Please design the floor of a benchtop pump's case; it also carries the power supply. Sizes are in mm, x back from the case's front face, y to the right of its middle, seen from behind.

The case is 1.5 mm stainless 304, 250 × 160 outside. Its bottom flanges reach 20 inward all round, and their bends take up the outer 3. They hold M4 threads at y ±66: at x 73 and 184.5 for the floor, at x 28.5 and 221.5 for the feet, whose screws pass through the floor.

The supply weighs 250 g and is centred at (158, 10), with M3 threads 37 before and behind that point and 31 to each side. The motor lies above x 23 to 106, within y ±29, and gets warm; a fan in the rear wall draws the cooling air. Protection is IP31. Annual need: 2,000.

This floor is screwed up against the flanges from below. It hangs from eight screws along its two sides, and the supply weighs only 2.5 N, so a flat plate will do, without bends. I cut it by laser from the case's own sheet, 1.5 mm stainless 304.

At 242 × 150 mm it laps the flanges by 16 mm at front and rear and by 15 mm at the sides. Its edges stay 4 and 5 mm inside the case's outline, so it lies against the flat of the flanges and not against their bends.

Eight 4.5 mm holes pass the M4 screws of floor and feet, and four of 3.4 mm those of the supply. The supply can be screwed on at the bench, before the floor closes the case.

Air comes in under the motor through 28 slots of 42 × 2 mm, about 2,300 mm² together. IP31 must stop a 2.5 mm wire, hence the 2 mm. The bars between the slots are 2.5 mm wide.

The part in FreeCAD (millimetres):

```python
"""Chassis."""

import FreeCAD as App
import Part
from FreeCAD import Vector

SHEET = 1.5
LENGTH = 250
SCREW_Y, FOOT_X, CHASSIS_X = 66, (28.5, 221.5), (73, 184.5)
FEET = [(x, s * SCREW_Y) for x in FOOT_X for s in (-1, 1)]
CHASSIS_SCREWS = [(x, s * SCREW_Y) for x in CHASSIS_X for s in (-1, 1)]
CHASSIS = (242, 150)
VENT, VENT_PITCH = 2, 4.5  # narrow enough for IP31
SUPPLY_AT = (158, 10)
SUPPLY_HOLES = [(s * 37, t * 31) for s in (-1, 1) for t in (-1, 1)]
SUPPLY_SCREWS = [(SUPPLY_AT[0] + x, SUPPLY_AT[1] + y) for x, y in SUPPLY_HOLES]


def slot(x, y, length, width):
    """A slot along y, centred on x, y, through the sheet."""
    r = width / 2
    h = length / 2 - r
    a, b = Vector(x + r, y - h, 0), Vector(x + r, y + h, 0)
    c, d = Vector(x - r, y + h, 0), Vector(x - r, y - h, 0)
    wire = Part.Wire([
        Part.LineSegment(a, b).toShape(),
        Part.Arc(b, Vector(x, y + h + r, 0), c).toShape(),
        Part.LineSegment(c, d).toShape(),
        Part.Arc(d, Vector(x, y - h - r, 0), a).toShape(),
    ])
    return Part.Face(wire).extrude(Vector(0, 0, SHEET))


chassis = Part.makeBox(*CHASSIS, SHEET, Vector((LENGTH - CHASSIS[0]) / 2, -CHASSIS[1] / 2, 0))
corners = [e for e in chassis.Edges if abs(e.Length - SHEET) < 1e-6]
chassis = chassis.makeFillet(4, corners)

cuts = [Part.makeCylinder(2.25, SHEET, Vector(x, y, 0)) for x, y in FEET + CHASSIS_SCREWS]
cuts += [Part.makeCylinder(1.7, SHEET, Vector(x, y, 0)) for x, y in SUPPLY_SCREWS]
for i in range(14):  # air comes in under the motor
    for y in (-25, 25):
        cuts.append(slot(60 + (i - 6.5) * VENT_PITCH, y, 42, VENT))

result = chassis.cut(cuts)
Part.show(result)
```
